A sliding piece keeps three gripping jaws pressed forward in their cone and lets spent rivet mandrels pass to the rear.

- Datum: its own front tip, with the jaws shut.
- Jaws: their heels have a common countersink, 9 mm wide, sloping 30 degrees from square. The piece must spread them evenly.
- Guide: a 9 mm bore that starts 11.3 mm behind the datum and ends in a flat floor at 44 mm, with a 6 mm hole through its middle for the stubs.
- Spring: 8.4 mm outside, 6.4 mm inside, standing on that floor; 26 mm long with the jaws shut.
- Travel: up to 6 mm rearward as the jaws open.
- Force: 18 to 32 N from the spring.
- Mandrel stubs up to 3.9 mm thick must not catch in the spring.
- Oil and filings; 30,000 a year.

The force is small but the jaws rub on the front cone at every rivet, so I take C45, turned from bar in one piece, drilled through, hardened and blackened.

The head is 8.8 mm in diameter, 0.2 mm under its guide, and 18 mm long. With the jaws shut 6.7 mm of it is still in the bore, and the 26 mm spring fits exactly behind it. Its front slopes 30 degrees to match the jaws' heels.

A 4.5 mm bore passes the thickest stub with 0.6 mm to spare. Behind the head a 6.2 mm stem stands inside the spring, so a stub runs through a smooth tube past most of the coils. The stem is 18 mm long: at full travel the spring is 20 mm, which leaves 2 mm before the stem would touch the floor. Small chamfers lead both diameters in.

CAD program (FreeCAD, mm):

```python
"""Pusher. Its stem stands in the spring, and leads the spent mandrel through it."""

from math import radians, tan
import FreeCAD as App
import Part
from FreeCAD import Vector

PUSHER_D, PUSHER_L, PUSHER_BORE, PUSHER_SLOPE, STEM_D, STEM_L, LEAD_IN = 8.8, 18, 4.5, 30, 6.2, 18, 0.4
SLOPE = tan(radians(PUSHER_SLOPE))


def spin(points):
    """Revolves an outline of (radius, z) points about z."""
    outline = [Vector(radius, 0, z) for radius, z in points]
    face = Part.Face(Part.makePolygon(outline + outline[:1]))
    return face.revolve(Vector(0, 0, 0), Vector(0, 0, 1), 360)


r, bore, stem, end = PUSHER_D / 2, PUSHER_BORE / 2, STEM_D / 2, PUSHER_L + STEM_L
pusher = spin([
    (bore, 0),
    (r, (r - bore) * SLOPE),
    (r, PUSHER_L - LEAD_IN),
    (r - LEAD_IN, PUSHER_L),
    (stem, PUSHER_L),
    (stem, end - LEAD_IN),
    (stem - LEAD_IN, end),
    (bore, end),
])

result = pusher
Part.show(result)
```
